Job: hold a stack of lens cells in the barrel of a microscope objective, and seat the spring that pushes the barrel forward.

Datum: rear face of the spacer tube at the end of the stack, rearward positive.

- Spacer: ring, 10.5 to 12.6 mm across.
- Barrel: internal thread 14 x 0.5, from -0.5 to 6.5, open at the rear.
- Spring: 11.2 mm outside, 0.7 mm wire, front end at 1.0, pushing forward with 2.8 to 3.5 N. It must stay central.
- A blow on the nose drives the stack rearward with up to 100 N.
- Tightened from the rear with a key before the spring goes in; must not work loose.
- Light passes through the middle, 4.5 mm wide on the axis and fanning out toward the spring. No bright surfaces.
- 20,000 a year, one per objective.

The ring is a threaded cup, turned from brass C360 and blackened. Its front floor is 1 mm thick and presses on the spacer; the spring pushes on the other side of the same floor, at the height asked.

The thread must carry the 100 N blow. The ring is 3.5 mm long with a 0.4 mm lead-in at each end, which leaves 2.7 mm of full thread. Taking half of that length as metal in shear, 100 / (π × 13.4 × 2.7 × 0.5) is about 2 MPa, so thread lock is needed only against loosening.

An 11.5 mm pocket, 2.5 mm deep, keeps the spring central with 0.15 mm around it and leaves about 0.9 mm of wall under the thread. The opening is 8.5 mm, smaller than the spring's 9.8 mm inside, so the wire is fully supported. Two slots in the rear face, 1.5 mm wide and 1 mm deep, take the key.

The model, in CadQuery:

```python
"""Lock ring. Z = 0 is its rear face and Z points forward; the brief's datum, the spacer's rear face, is at Z = 3.5."""

import cadquery as cq

BARREL_D = 24
LEAD_IN = 0.4
LOCK_THREAD = 14
LOCK_L, LOCK_FLOOR, LOCK_APERTURE, KEY_W, KEY_DEPTH = 3.5, 1, 8.5, 1.5, 1
SPRING_POCKET = 11.5

ring = (
    cq.Workplane("XY")
    .circle(LOCK_THREAD / 2)
    .extrude(LOCK_L)
    .edges("%CIRCLE")
    .chamfer(LEAD_IN)
    .faces(">Z")
    .workplane()
    .hole(LOCK_APERTURE)
    .faces("<Z")
    .workplane()
    .hole(SPRING_POCKET, LOCK_L - LOCK_FLOOR)
)

key_slots = cq.Workplane("XY").box(BARREL_D, KEY_W, 2 * KEY_DEPTH)

result = ring.cut(key_slots)
```
